- Last gear of a handheld welding extruder: it turns the shaft that drives the melting screw, with 22.4 Nm running and 33 Nm peak, at 400 rpm. It has to last 1,000 hours in grease without repair.
- Ratio 58:17. The driving pinion has 17 spur teeth, module 1, 20°, and its axis is 37.5 mm away.
- Distances in mm, rearward from the rear face of the shaft's 6004 bearing:
  - 0: the bearing's inner ring, Ø20 to 27, against which the wheel is set; its outer ring must stay free
  - 1 to 22: pinion teeth
  - 21: another gear, turning at a different speed
- Shaft: Ø18 from 0 to 20, with a key 6 mm wide and 14 mm long that stands 2.5 mm out of it.
- Housing bore round the wheel: 62.5 mm at its narrowest.
- The tool is carried by hand, so grams count.
- 1,000 a year.

The ratio and the pinion call for 58 teeth of module 1, so the wheel is Ø60 over its tips. The tooth force is 22.4 / 0.029 = 770 N.

With 18 mm of face width, the pressure where the flanks touch is 0.418 x √(819 x 210,000 / (18 x 2.25)) = 860 MPa. Soft steel would pit under that for 24 million turns. So the wheel is 16MnCr5, turned, hobbed and case-hardened.

The teeth lie between 2 and 20 mm from the bearing, inside the pinion's length and 1 mm clear of the other gear. A short hub, Ø26.5, bridges the 2 mm to the bearing and touches its inner ring only.

The bore is ground after hardening, which distorts it, to 17.98 mm for a light press fit, and a keyway 2.8 mm deep takes the torque. Six Ø9 holes save about 54 g. They leave 3.75 mm under the tooth roots, and the keyway points between two of them, where the web is whole.

The model, in CadQuery:

```python
"""Output wheel.

z runs forward from the wheel's rear face; the bearing's rear face, the brief's 0, is at z = 20.
Names in _X are stations, counted forward from the rear of the tool.
"""

from math import acos, cos, pi, radians, sin, tan
import cadquery as cq

PRESS = 0.02  # interference of a pressed seat
MODULE = 1
WHEEL_TEETH = 58
BACKLASH = 0.08
GEAR_FLOOR_X = 322
OUTPUT_WHEEL_X = 302
OUTPUT_WIDTH = 18
OUTPUT_SEAT, OUTPUT_KEY, OUTPUT_HOLES, OUTPUT_HUB_D, HUB_FILLET = 18, (6, 14, 3.5, 2.8), (9, 39), 26.5, 0.8


def gear_outline(teeth):
    """Involute teeth of 20 degrees, the first on +x."""
    pitch = MODULE * teeth / 2
    base, tip, root = pitch * cos(radians(20)), pitch + MODULE, pitch - 1.25 * MODULE

    def flank_point(r, tooth, hand):
        pressure = acos(base / max(r, base))
        half = (pi * MODULE / 2 - BACKLASH) / (2 * pitch) + tan(radians(20)) - radians(20) - tan(pressure) + pressure
        angle = 2 * pi * tooth / teeth + hand * half
        return r * cos(angle), r * sin(angle)

    sketch = cq.Workplane("XY").moveTo(*flank_point(root, 0, -1))
    for k in range(teeth):
        if k:
            sketch = sketch.lineTo(*flank_point(root, k, -1))
        sketch = (
            sketch.threePointArc(flank_point(pitch, k, -1), flank_point(tip, k, -1))
            .lineTo(*flank_point(tip, k, 1))
            .threePointArc(flank_point(pitch, k, 1), flank_point(root, k, 1))
        )
    return sketch.close()


def keyed_bore(d, key, length):
    width, _, _, depth = key
    seat, mouth = (d - PRESS) / 2, (d + 1) / 2
    bore = (
        cq.Workplane("XZ")
        .polyline([(0, 0), (mouth, 0), (seat, 0.5), (seat, length - 0.5), (mouth, length), (0, length)])
        .close()
        .revolve(360, (0, 0), (0, 1))
    )
    keyway = cq.Workplane("XY").box(d / 2 + depth, width, length, centered=(False, True, False))
    return bore.union(keyway)


OUTPUT_HUB = GEAR_FLOOR_X - OUTPUT_WHEEL_X

hub = cq.Workplane("XY").circle(OUTPUT_HUB_D / 2).extrude(OUTPUT_HUB)
holes = (
    cq.Workplane("XY")
    .polarArray(OUTPUT_HOLES[1] / 2, 30, 360, 6)
    .circle(OUTPUT_HOLES[0] / 2)
    .extrude(OUTPUT_WIDTH)
)

result = (
    gear_outline(WHEEL_TEETH)
    .extrude(OUTPUT_WIDTH)
    .union(hub)
    .edges(cq.selectors.NearestToPointSelector((0, 0, OUTPUT_WIDTH)))
    .fillet(HUB_FILLET)
    .cut(keyed_bore(OUTPUT_SEAT, OUTPUT_KEY, OUTPUT_HUB))
    .cut(holes)
)
```
